Two small servos lie across a robot's forearm, each driving a toothed belt on the outside. Each hangs from one of these parts, so 200 are needed a year.

- The servo has a 60 mm square flange, a 50 mm pilot 3 mm high and four M4 screws on a 70 mm circle, put in from the servo's side. Its peak belt pull is about 160 N.
- The seat is a recess 139 mm long along the belt, 74.5 mm wide and 6 mm deep.
- It has four M4 threads on a 106 × 62 mm rectangle, whose centre lies 3.5 mm nearer the driven pulley than the servo's working position.
- The belt pulley's inner face is 8.5 mm above the seat.
- The servo must move at least 8 mm toward the driven pulley, so that the belt passes the pulley's rim, and 1 mm back for tension.

The servo's screws come from behind, so the plate itself carries their threads, four M4 through 6 mm of aluminium. At 6 mm it also lies flush with the recess and stays 2.5 mm under the pulley.

All the belt's adjustment is in four slots, 4.5 mm wide with 10 mm between end centres. The seat's threads are offset by 3.5 mm, so the servo can go 8.5 mm toward the driven pulley and 1.5 mm back. The plate is 128 × 74 mm: with its 10 mm of travel it needs 138 of the recess's 139 mm, and the recess's long sides keep it square to the belt.

The outline is laser-cut from 6061-T6 sheet. The 50 mm pilot bore is machined, because it centres the servo, and the slots are milled. The plate is tumbled and left bare under its cover.

CAD program (CadQuery, mm):

```python
"""Motor plate."""

import cadquery as cq

LEAD = 0.5
CLEAR = {3: 3.4, 4: 4.5, 5: 5.5, 6: 6.6, 8: 9, 10: 11, 12: 13.5, 16: 18}
WRIST_MOTOR = {"pilot": 50, "pcd": 70, "screw": 4}
MOTOR_PLATE = (128, 74, 6)
MOTOR_PLATE_SCREWS = (106, 62)
BELT_TRAVEL = 10

length, width, thick = MOTOR_PLATE

plate = (
    cq.Workplane("XY")
    .box(length, width, thick, centered=(True, True, False))
    .edges("|Z")
    .fillet(8)
)

# the slots set the belt's tension
plate = (
    plate.faces(">Z")
    .workplane(origin=(0, 0, thick))
    .rarray(*MOTOR_PLATE_SCREWS, 2, 2)
    .slot2D(BELT_TRAVEL + CLEAR[4], CLEAR[4])
    .cutThruAll()
)

# the pilot bore has a lead-in chamfer at its mouth
plate = (
    plate.faces(">Z")
    .workplane(origin=(0, 0, thick))
    .hole(WRIST_MOTOR["pilot"])
    .faces("<Z")
    .edges("%CIRCLE")
    .edges(cq.selectors.RadiusNthSelector(-1))
    .chamfer(LEAD)
)

plate = (
    plate.faces(">Z")
    .workplane(origin=(0, 0, thick))
    .polarArray(WRIST_MOTOR["pcd"] / 2, 45, 360, 4)
    .hole(WRIST_MOTOR["screw"])
)

result = plate
```
